Two cabinet doors stand on this rail, which joins the uprights of the face frame below them. From the middle of its foot at the front face, the 40 mm thick uprights stand 280 mm to left and right. The rail's top must lie 121 mm up, level with the cabinet's floor behind it. Door bushes with a 10 mm stem, 15 mm long, and a 16 mm flange sit in the top, 261.5 mm to each side and 30 mm back. Each carries up to 380 N down, and 294 N sideways toward the rail's middle. A bolt keeper with 12 mm ears is held on the front by 3 × 25 mm screws, 12.5 mm to each side and 102 mm up, which may see 100 N each. The plinth in front has pilot holes for 3.5 mm screws 40 mm up, at 0 and ±200 mm. Yearly need: 400.

The rail is pine, 560 × 121 × 40 mm, with its grain lengthwise. The sideways push of a door then presses along the grain, with long wood behind it. The downward load puts 380 / 122.5 mm² = 3.1 MPa across the grain under the bush's flange; that is the tightest spot and needs a test.

Two 10 × 50 mm dowels in each end, 28.5 and 92.5 mm up, sit in holes 26 mm deep. The bush holes, 10 mm wide and 16 mm deep, end 7.5 mm above the upper dowel hole.

Three 3.8 mm holes run through from the back, countersunk there, so that 3.5 × 55 mm screws reach 15 mm into the plinth and stay out of sight. The keeper's pilots are 2 mm wide and 14 mm deep. The rail is sawn to size and drilled in a jig.

The model, in FreeCAD:

```python
"""Bottom frame rail."""

import FreeCAD as App
import Part
from FreeCAD import Vector

HANDS = -1, 1
WIDTH = 700
GLIDE = 3
FRAME_W, SILL = 70, 124
FRAME_T = 40
OPENING = WIDTH - 2 * FRAME_W
RAIL_H = SILL - GLIDE
GAP, DOOR_T = 2.5, 20
SETBACK = FRAME_T - DOOR_T
PIVOT_X, PIVOT_Y = 16, DOOR_T / 2  # a door turns on a pivot at its foot and one at its head
PIVOTS = [(s * (OPENING / 2 - GAP - PIVOT_X), SETBACK + PIVOT_Y) for s in HANDS]
BUSH_D = 10
BUSH_L = 15
EAR_X = 12.5
EAR_H = 12
KEEPER_EAR = 17
KEEPER_Z = SILL - 2
BOLT_SCREW = 3, 25
LONG_SCREW = (3.5, 55)
FRAME_DOWEL = (10, 50)
FRAME_DOWEL_PITCH = 64
PILOT, CLEARANCE = {3: 2, 3.5: 2.5}, {2.5: 2.9, 3: 3.2, 3.5: 3.8}  # drills by screw size
FRONT_HOLES = (-200, 0, 200)
PLINTH_HOLE = 40
TRIM_Z = GLIDE + PLINTH_HOLE

rail = Part.makeBox(OPENING, FRAME_T, RAIL_H, Vector(-OPENING / 2, 0, 0))

# dowel holes in both ends
for end in HANDS:
    for side in (-1, 1):
        start = Vector(end * OPENING / 2, FRAME_T / 2, RAIL_H / 2 + side * FRAME_DOWEL_PITCH / 2)
        rail = rail.cut(
            Part.makeCylinder(FRAME_DOWEL[0] / 2, FRAME_DOWEL[1] / 2 + 1, start, Vector(-end, 0, 0))
        )

# countersunk screw holes, right through the rail
for x in FRONT_HOLES:
    start = Vector(x, FRAME_T, TRIM_Z - GLIDE)
    direction = Vector(0, -1, 0)
    rail = rail.cut(Part.makeCylinder(CLEARANCE[LONG_SCREW[0]] / 2, FRAME_T, start, direction))
    rail = rail.cut(Part.makeCone(LONG_SCREW[0], 0, LONG_SCREW[0], start, direction))

# pilot holes for the keeper's ears
for s in HANDS:
    start = Vector(s * EAR_X, 0, KEEPER_Z - KEEPER_EAR - GLIDE)
    rail = rail.cut(
        Part.makeCylinder(
            PILOT[BOLT_SCREW[0]] / 2, BOLT_SCREW[1] - EAR_H + 1, start, Vector(0, 1, 0)
        )
    )

# pivot bushes in the top
for x, y in PIVOTS:
    rail = rail.cut(
        Part.makeCylinder(BUSH_D / 2, BUSH_L + 1, Vector(x, y, RAIL_H), Vector(0, 0, -1))
    )

result = rail
Part.show(result)
```
